- Hinge pin for a swinging arm on a capping head; the arm moves 10° at every bottle.
- Fork: 28 mm wide over its two ears, 16.2 mm between them, with 6 mm reamed holes in line.
- Between the ears: bronze bushes, 6 mm bore, for the arm and for a roller holder that shares the pin.
- Force across the pin: up to 380 N.
- It goes in from one side and must come out again for new bushes, with the head on the bench.
- Wiped, near open drinks.
- Four in each machine, 100 a year.

The bores fix the diameter, so I check that it is strong enough. Taking 380 N as a point load midway between the ears' centres, 22 mm apart, the bending moment is 2.1 N m and the stress 100 MPa. Stainless 304 stands that, and it needs no plating.

The shank is 5.96 mm, an easy fit in 6 mm holes. One end has a head 10 mm across and 2 mm thick; the other a groove 4 mm in diameter and 0.75 mm wide for an E-clip. The groove starts 28.1 mm from the head, so the clip sits just clear of the fork and the pin is held without being clamped.

A pressed pin would need no clip but would wear the fork's holes at each change of bushes. This one slides out by hand. It is turned from bar in one go.

The part in build123d (millimetres):

```python
"""Pivot pin."""

import math
from build123d import *

PIVOT_D = 6
CROSS_W = 28
STEM_PLAY = 0.04
OUTLINES = []


def contour(start, steps, origin, inward, edge, rounds):
    """The points (radius, z, arc radius) of one side of a turned piece, with its corners broken or rounded."""
    points, z = [], start - origin
    for size, level in steps:
        first, last = size if isinstance(size, tuple) else (size, size)
        points += [p for p in ((first / 2, z), (last / 2, level - origin)) if p not in points[-1:]]
        z = level - origin
    beyond = 1000 * inward
    row = [Vector(*p) for p in ((beyond, points[0][1]), *points, (beyond, z))]
    sign = -1 if inward else 1
    grooves = [(b.Y, c.Y) for a, b, c, d in zip(row, row[1:], row[2:], row[3:])
               if b.X == c.X and c.Y - b.Y <= 4 and a.Y == b.Y and c.Y == d.Y and sign * (a.X - b.X) > 0 and sign * (d.X - c.X) > 0]
    out = []
    for a, b, c in zip(row, row[1:], row[2:]):
        come, go = (b - a).normalized(), (c - b).normalized()
        turn, angle = come.cross(go).Z, math.radians(come.get_angle(go))
        radius = rounds.get(b.Y + origin)
        cut = min(edge, 0.4 * (b - a).length, 0.4 * (c - b).length)
        if radius and sign * turn > 0:
            cut = radius * math.tan(angle / 2)
        elif sign * turn < 0.99 or cut < 0.2 or any(b.Y in g for g in grooves):
            out.append((b.X, b.Y, 0))
            continue
        else:
            radius = 0
        p, q = b - come * cut, b + go * cut
        out += [(p.X, p.Y, 0), (q.X, q.Y, math.copysign(radius, turn))]
    return out


def turned(start, outside, inside=(), origin=0, edge=0.5, rounds=None):
    """A body of revolution. Each step is (diameter, height it runs to); a pair of diameters is a cone.
    Outer corners get a lead-in chamfer of edge, or the radius that rounds gives for their height."""
    outer = contour(start, outside, origin, False, edge, rounds or {})
    inner = contour(start, inside, origin, True, edge, {}) if inside else [(0, outer[0][1], 0), (0, outer[-1][1], 0)]
    with BuildSketch(Plane.XZ) as half:
        with BuildLine():
            for a, b in zip(outer, outer[1:]):
                RadiusArc(a[:2], b[:2], -b[2]) if b[2] else Line(a[:2], b[:2])
            Polyline(outer[0][:2], *[p[:2] for p in inner], outer[-1][:2])
        make_face()
    revolve(half.sketch, Axis.Z)
    OUTLINES.append((outer, inner if inside else []))


with BuildPart() as pin:
    turned(-2, [(10, 0), (PIVOT_D - STEM_PLAY, CROSS_W + 0.1), (4, CROSS_W + 0.85), (PIVOT_D - STEM_PLAY, CROSS_W + 2.5)], edge=0.3)

result = pin.part
```
